The steel pedestal of a palletizing arm is anchored to the floor through six feet that stick out from its frame. Each foot needs a stiffener against the frame.

- The foot is a plate 10 mm thick and 100 wide that projects 55 from the frame's vertical face.
- The face is a horizontal tube, 50 high, standing on the foot. At the four corner feet an upright 50 wide continues above it, its middle 25 to one side of the foot's middle. The two middle feet have no upright.
- The M16 anchor is 30 out from the face and 18 to the other side of the foot's middle. Keep a radius of 25 round it free for a socket.
- An anchor pulls up to 5.3 kN, thousands of times a day.
- One shape for all six places; 1,800 a year.

Without a stiffener the 10 mm foot bends at its weld: 5.3 kN × 30 mm on a section 100 x 10 gives 95 MPa, too much for a weld that is loaded all day. At the corner feet a web 8 thick and 85 high brings that to about 17 MPa, even if it carries the moment alone. At the middle feet only its lower 50 is welded to the frame: 5.3 kN × 30 mm on a section 8 x 50 gives about 48 MPa for the web alone, and about 21 MPa if the 100 x 10 foot works with it as a T-section.

It is a flat piece of S235, laser-cut and tumbled. The height of 85 takes it past the 50 mm tube and 35 up the corner uprights, so it ties that joint too. At the middle feet the upper 35 stands free, which is the price of a single shape. Along the foot it is 45 long and stops 10 short of the edge, leaving room to weld round the end. The tip is 10 high and the top 12 wide, because a sharp point would burn away in the weld. The inner corner is square, so the weld between foot and tube has to stop on each side of it.

The part in CadQuery (millimetres):

```python
"""Gusset, drawn lying flat: from the inner corner, X runs out along the foot and Y up the frame's face."""

import cadquery as cq

GUSSET_T = 8
GUSSET = ((0, 0), (45, 0), (45, 10), (12, 85), (0, 85))

result = cq.Workplane("XY").polyline(GUSSET).close().extrude(GUSSET_T)
```
